The starboard tail fin of a drone plugs into this fitting on the rear body. Datum in mm: x forward from the control surface's hinge line, y outward along that line, z across the fin. The origin lies 78.5 to starboard, 1,098 behind the nose and 66.5 above the wing plane. The fin leans out 45 degrees and the hinge is swept 34 degrees.

- The fin's root meets the fitting on the plane y = -40.5 - 0.25x.
- At z = 0: a bonded 10 mm sleeve at x = 50 and a sliding 6 mm pin at x = 105, both along y.
- A tongue, 11 x 4.8, enters 12.5 deep at x = 66. A 2.2 mm screw pins it, 7.5 below the joint.
- A connector, 7 along x and 14 along z, sits at x = 27.5.
- Fin load: 30 N, 5.5 N m at the joint. The sleeve continues into the body.
- Glued to curved foam, in sun. 1,000 a year.

A slanting fin has to meet a curved foam body, and that takes a free shape with exact holes: an ASA injection moulding.

The sleeve takes most of the 5.5 N m down into the body, so the fitting can be a shell. A flange, 2 mm deep along the hinge's direction, follows the body and spreads the glue. A hollow fairing with 1.7 mm walls rises from it to a 2.2 mm deck at the joint.

Inside, tapered bosses hold the sleeve and the pin. Their bores are tight at the deck, about 0.2 mm over size, and widen below, so the cores draw out downward.

The tongue drops through a slot in the deck. A rib about 5 mm thick crosses the shell there and gives the screw a 1.7 mm pilot hole, 21 mm deep, on both sides of the tongue. Solid down to the body and out to the side walls, this rib would be three times as thick as the wall, and the outside would sink over it. So it ends 2 mm below the pilot hole, and is only 1 mm thick over about the last 3 mm before each side wall. That leaves a block about 5 mm long on each side of the tongue for the screw to bite in. The deck may still dip a little over these blocks, where the fin's root covers it. A keyway of 7.2 x 14.2 mm holds the connector. A thin strake runs aft beneath the control surface.

The model, in FreeCAD:

```python
"""Right fin socket."""

import math
import FreeCAD as App
import Part
from FreeCAD import Vector

SIDES = (1, -1)  # starboard, port
GLUE = 0.1  # bond line
LEADING = [(47, 0), (48, 16), (52, 32), (73, 63), (114, 113), (158, 159), (200, 192), (245, 217), (298, 245), (400, 298), (950, 585),
           (1040, 634), (1075, 661), (1100, 690), (1122, 735), (1138, 790), (1147, 850), (1150, 890)]
TRAILING = [(8, 1183), (28, 1175), (48, 1148), (63, 1105), (81, 1042), (102, 972), (135, 893), (181, 826), (223, 792), (260, 779), (285, 776),
            (320, 781), (400, 796), (1000, 909), (1080, 923), (1125, 931), (1142, 930), (1150, 920)]
THRUST_Z = -8
NOSE_PARTING = [(0, THRUST_Z), (70, THRUST_Z), (140, -4), (210, 0)]  # (station, z) of the seam between the body's halves
TAIL_PARTING = [(830, 0), (950, 6), (1070, 13), (1190, 21)]
WING_FOIL = (0.168, 1.45, 0.122, 1.1)  # height and run-out of the upper, then of the lower surface: 10 per cent, reflexed
EDGE = 1.5  # half the thickness of a trailing edge
PROFILE = [(0, 39, 39, 60, -55, -55, 44, 2), (30, 40, 40, 60, -56, -56, 44, 2), (70, 47, 35, 55, -60, -34, 46, 2),
           (140, 62, 34, 64, -66, -33, 52, 2.2), (240, 78, 42, 82, -73, -46, 62, 2.6), (350, 84, 44, 94, -74, -48, 95, 3),
           (480, 84, 38, 102, -70, -40, 120, 4), (620, 79, 30, 102, -64, -29, 125, 4), (740, 74, 32, 98, -58, -28, 120, 4),
           (850, 69, 44, 82, -52, -34, 105, 3.6), (950, 63, 50, 70, -43, -36, 85, 3.4), (1050, 53, 43, 60, -27, -25, 60, 3.2),
           (1120, 44, 39, 50, -11, -10, 50, 3), (1163, 36, 35, 50, 2, 2, 50, 2.5), (1183, 25, 25, 50, 16, 16, 50, 2)]
FRONT_HOOPS = [(0, 47), (16, 48), (34, 52), (56, 63), (80, 78), (108, 97), (138, 119), (170, 143), (203, 168), (237, 196), (270, 226), (303, 258), (335, 291), (366, 322)]
SIDE_HOOPS = [(396, 346, 292), (425, 358, 350), (455, 362, 425), (485, 362, 505), (515, 362, 585), (545, 360, 660), (575, 354, 725), (605, 342, 768)]
REAR_HOOPS = [(635, 318), (665, 288), (696, 258), (728, 229), (761, 203), (795, 180), (830, 159), (866, 140), (902, 124), (938, 109), (974, 97),
              (1010, 87), (1045, 78), (1078, 69), (1107, 61), (1133, 53), (1153, 45), (1168, 35), (1178, 22), (1183, 8)]
PLUG = (14, 7, 16)
FIN_DIHEDRAL, FIN_SWEEP, FIN_ORIGIN = 45, 34, (78.5, 1098, 66.5)
SEAM_Y, SEAM_SLOPE = -40.5, -0.25  # where cuff and socket meet
HUMP_REAR = -24
HUMP_TOP = -7
SOCKET_OUTLINE = [(101, 925), (91, 897), (70, 888), (51, 898), (43, 928), (38, 1000), (32, 1080), (24, 1138), (29, 1158), (41, 1146), (57, 1098), (75, 1030), (92, 965)]
FIN_SPARS, FIN_SLEEVE_D = ((50, -120, 150, 8), (105, -120, -10, 6)), 10  # x, from y, to y, diameter
FIN_SCREW_PILOT = 1.7
FIN_SCREW_DEPTH = 21
FIN_SCREW_X, FIN_SCREW_DROP = 66, 7.5  # below the seam
FIN_TONGUE = (11, 12.5, 2.4)
FIN_PLUG_X = 27.5


def curve(rows):
    """A smooth function through rows (x, a, b, ...) that never overshoots them, and runs on straight past both ends."""
    xs = [r[0] for r in rows]
    rates = [[(q - p) / (b[0] - a[0]) for p, q in zip(a[1:], b[1:])] for a, b in zip(rows, rows[1:])]
    slopes = [rates[0], *([2 * p * q / (p + q) if p * q > 0 else 0 for p, q in zip(a, b)] for a, b in zip(rates, rates[1:])), rates[-1]]

    def value(x):
        k = min(max(sum(start <= x for start in xs) - 1, 0), len(rows) - 2)
        h = xs[k + 1] - xs[k]
        t = min(max((x - xs[k]) / h, 0), 1)
        past = x - xs[k] - t * h
        out = [(1 + 2 * t) * (1 - t) ** 2 * a + t * (1 - t) ** 2 * h * p + t * t * (3 - 2 * t) * b + t * t * (t - 1) * h * q + past * (q if t else p)
               for a, b, p, q in zip(rows[k][1:], rows[k + 1][1:], slopes[k], slopes[k + 1])]
        return out if len(out) > 1 else out[0]
    return value


leading = curve(LEADING)
trailing = curve(TRAILING)
profile = curve(PROFILE)
parting = curve([*NOSE_PARTING, (500, 0), *TAIL_PARTING])


def ease(value, start, end):
    t = min(max((value - start) / (end - start), 0), 1)
    return t * t * (3 - 2 * t)


def spot(x, s, z=0):
    return Vector(x, -s, z)


def fair(points):
    spline = Part.BSplineCurve()
    spline.interpolate(Points=points, Parameters=[float(k) for k in range(len(points))])
    return spline.toShape()


def polygon(points):
    """A closed wire through points."""
    return Part.Wire([Part.makeLine(a, b) for a, b in zip(points, points[1:] + points[:1])])


def tapered(x, z, start, end, draft):
    """A block round the screw's station, x and z to each side, drawn from y = start to end, narrowing by the draft."""
    inset = abs(end - start) * math.tan(math.radians(draft))
    wires = [polygon([Vector(FIN_SCREW_X + i * (x - less), y, j * (z - less)) for i, j in ((1, 1), (-1, 1), (-1, -1), (1, -1))])
             for y, less in ((start, 0), (end, inset))]
    return Part.makeLoft(wires, True, True)


def block(x0, x1, y0, y1, z0, z1):
    return Part.makeBox(abs(x1 - x0), abs(y1 - y0), abs(z1 - z0), Vector(min(x0, x1), min(y0, y1), min(z0, z1)))


def rod(start, end, d, end_d=None):
    way = end - start
    if end_d:
        return Part.makeCone(d / 2, end_d / 2, way.Length, start, way)
    return Part.makeCylinder(d / 2, way.Length, start, way)


def hit(shape, start, way):
    """The point where a ray first meets a shape."""
    ray = Part.makeLine(start, start + way * 400)
    return min((v.Point for v in ray.common(shape).Vertexes), key=lambda p: (p - start).Length)


def foil_height(foil, chord, f, side):
    k, n = foil[:2] if side > 0 else foil[2:]
    return side * math.sqrt(f) * (k * chord * (1 - f) ** n + EDGE)


def airfoil(nose, tail, foil, grow=0, upto=1):
    """A section from nose to tail, with its thickness along z; grow offsets it, and upto cuts it off at that share of the chord."""
    run = tail - nose
    chord = run.Length
    aft = run * (1 / chord)
    points = []
    for k in range(8, -9, -1):
        f, near = upto * (k / 8) ** 2, upto * (k / 8) ** 2 * 0.999
        high = foil_height(foil, chord, f, k or 1) / max(abs(k), 1)
        rise = high - foil_height(foil, chord, near, k or 1) / max(abs(k), 1)
        if k:
            normal = Vector(0, 0, math.copysign((f - near) * chord, k)) - aft * (rise * k / abs(k))
            normal.normalize()
        else:
            normal = aft * -1
        points.append(nose + run * f + Vector(0, 0, high) + normal * grow)
    return Part.Wire([fair(points), Part.makeLine(points[-1], points[0])])


def hoop_point(hoop, u, side):
    """A point on a hoop, from u = -1 at the port edge to 1: the pod in the middle blends into the wing section."""
    centre, half, edge = hoop
    x, s = half * abs(u), centre + (edge - centre) * u * u
    *heights, full = profile(centre)
    peak, shoulder, width = heights[:3] if side > 0 else heights[3:]
    pod = (shoulder + (peak - shoulder) * math.exp(-(x / width) ** (2.2 if side > 0 else 3)) - parting(s)) * math.sqrt(max(1 - abs(u) ** full, 0))
    rim = side * (0.6 + (EDGE - 0.6) * ease(s, 500, 750)) * u ** 4
    chord, rounding = trailing(x) - leading(x), max(x - 305, 0) / max(half - 305, 1)
    wing = abs(foil_height(WING_FOIL, chord, min(max((s - leading(x)) / chord, 0), 1), side)) * math.sqrt(1 - rounding ** 2)
    blend = ease(x, 115, 280)
    high = (1 - blend) * (pod + rim) + blend * side * max(wing, abs(rim))
    return spot((half - 0.04 * abs(high - rim) * u ** 8) * u, s, parting(s) + high)


def body_skin():
    hoops = [(c, x, leading(x)) for c, x in FRONT_HOOPS] + SIDE_HOOPS + [(c, x, trailing(x)) for c, x in REAR_HOOPS]
    across = [math.sin(0.14 * k) / math.sin(1.54) for k in range(-11, 12)]
    wires = []
    for hoop in hoops:
        back, belly = ([hoop_point(hoop, u, side) for u in across] for side in SIDES)
        wires.append(Part.Wire([fair(back), Part.makeLine(back[-1], belly[-1]), fair(belly[::-1]), Part.makeLine(belly[0], back[0])]))
    return Part.makeLoft(wires, True, False, False, 8)


def fin_frame(side):
    x, s, z = FIN_ORIGIN
    dihedral, sweep = math.radians(FIN_DIHEDRAL), math.radians(FIN_SWEEP)
    span, ahead = Vector(side * math.cos(dihedral), 0, math.sin(dihedral)), Vector(0, 1, 0)
    x_dir = span * math.sin(sweep) + ahead * math.cos(sweep)
    z_dir = ahead.cross(span)
    return App.Placement(spot(side * x, s, z), App.Rotation(x_dir, z_dir.cross(x_dir), z_dir))


def seam(x):
    return SEAM_Y + SEAM_SLOPE * x


def socket_bores():
    """What each fin socket takes, the spar's sleeve and the pin: x and lower end in the fin's frame, and diameter.."""
    (x, start, _, _), (pin_x, pin_start, _, pin_d) = FIN_SPARS
    return [(x, start - 2, FIN_SLEEVE_D), (pin_x, pin_start, pin_d)]


def fin_screw_y():
    return seam(FIN_SCREW_X) - FIN_SCREW_DROP


tail = body_skin().common(block(-40, 160, -830, -1200, -60, 100))
to_fin = fin_frame(1).inverse()


def tail_deck(lift):
    """The rear body round the starboard socket in the fin's frame, moved out along the hinge."""
    return tail.transformed((App.Placement(Vector(0, lift, 0), App.Rotation()) * to_fin).toMatrix())


def fairing(wall):
    """The socket's rise from the body to the seam; with a wall, the room under its deck."""
    drop = 2.2 * bool(wall)
    top = airfoil(Vector(141, seam(141) - drop, 0), Vector(-190, seam(-190) - drop, 0), (0.085, 1, 0.085, 1), -wall, 0.505 - 0.006 * bool(wall))
    foot = airfoil(Vector(166, -166, 0), Vector(-190, -2, 0), (0.125, 1, 0.125, 1), -wall, 0.57 - 0.006 * bool(wall))
    return Part.makeLoft([top, foot], True, True)


def socket_outside():
    rim = [to_fin.multVec(hit(tail, spot(x, s, 200), Vector(0, 0, -1))) for x, s in SOCKET_OUTLINE]
    spline = Part.BSplineCurve()
    spline.interpolate(Points=[Vector(p.x, 20, p.z) for p in rim], PeriodicFlag=True)
    flange = Part.Face(Part.Wire([spline.toShape()]))
    outside = tail_deck(2.2).common(flange.extrude(Vector(0, -200, 0)))
    outside = outside.fuse(fairing(0)).removeSplitter()
    # the strake under the ruddervator
    blade = [polygon([Vector(front, y, half), Vector(rear, y, half - 0.6), Vector(rear, y, 0.6 - half), Vector(front, y, -half)])
             for front, rear, y, half in ((HUMP_REAR - 2, -60, HUMP_TOP, 1.6), (HUMP_REAR - 1.2, -78, -50, 2.2))]
    return outside.fuse(Part.makeLoft(blade, True, True)).removeSplitter()


def socket_room():
    wide, _, half = FIN_TONGUE
    room = fairing(1.7)
    room = room.cut([rod(Vector(x, 0, 0), Vector(x, -140, 0), d + 5.4, d + 2.6) for x, _, d in socket_bores()])
    # rib for the screw: a thick block round the tongue, and a thin web that meets the side walls without sinking them; both end 2 below the pilot hole
    room = room.cut([tapered(x, z, -40, fin_screw_y() - 4, 0.6) for x, z in ((2.8, 7.7), (0.75, 30))])
    room = room.fuse([rod(Vector(x, seam(x) + 3, 0), Vector(x, seam(x) - 57, 0), d + 0.15, d + 1.4) for x, _, d in socket_bores()]).removeSplitter()
    room = room.fuse(tapered(wide / 2 + 1, half + 0.65, -100, -52, 0.6)).removeSplitter()
    plug_y = seam(FIN_PLUG_X)
    room = room.fuse(block(FIN_PLUG_X - PLUG[1] / 2 - GLUE, FIN_PLUG_X + PLUG[1] / 2 + GLUE, plug_y - 6, plug_y + 3,
                           -PLUG[0] / 2 - GLUE, PLUG[0] / 2 + GLUE)).removeSplitter()
    return room.fuse(tail_deck(0.15)).removeSplitter()


def fin_screw_seat():
    """Where the screw that pins the cuff's tongue bears on the socket, and the way out from there."""
    rise = fairing(0)
    point = hit(rise, Vector(FIN_SCREW_X, fin_screw_y(), 40), Vector(0, 0, -1))
    wall = min(rise.Faces, key=lambda face: face.distToShape(Part.Vertex(point))[0])
    normal = wall.normalAt(*wall.Surface.parameter(point))
    square = Vector(0, normal.y, normal.z)
    square.normalize()
    return hit(rise, Vector(FIN_SCREW_X, fin_screw_y(), 0) + square * 40, square * -1) + square * 0.2, square


def make_right_fin_socket():
    piece = socket_outside().cut(socket_room()).removeSplitter()
    seat, square = fin_screw_seat()
    return piece.cut(rod(seat + square, seat - square * FIN_SCREW_DEPTH, FIN_SCREW_PILOT)).removeSplitter()


result = make_right_fin_socket()
Part.show(result)
```
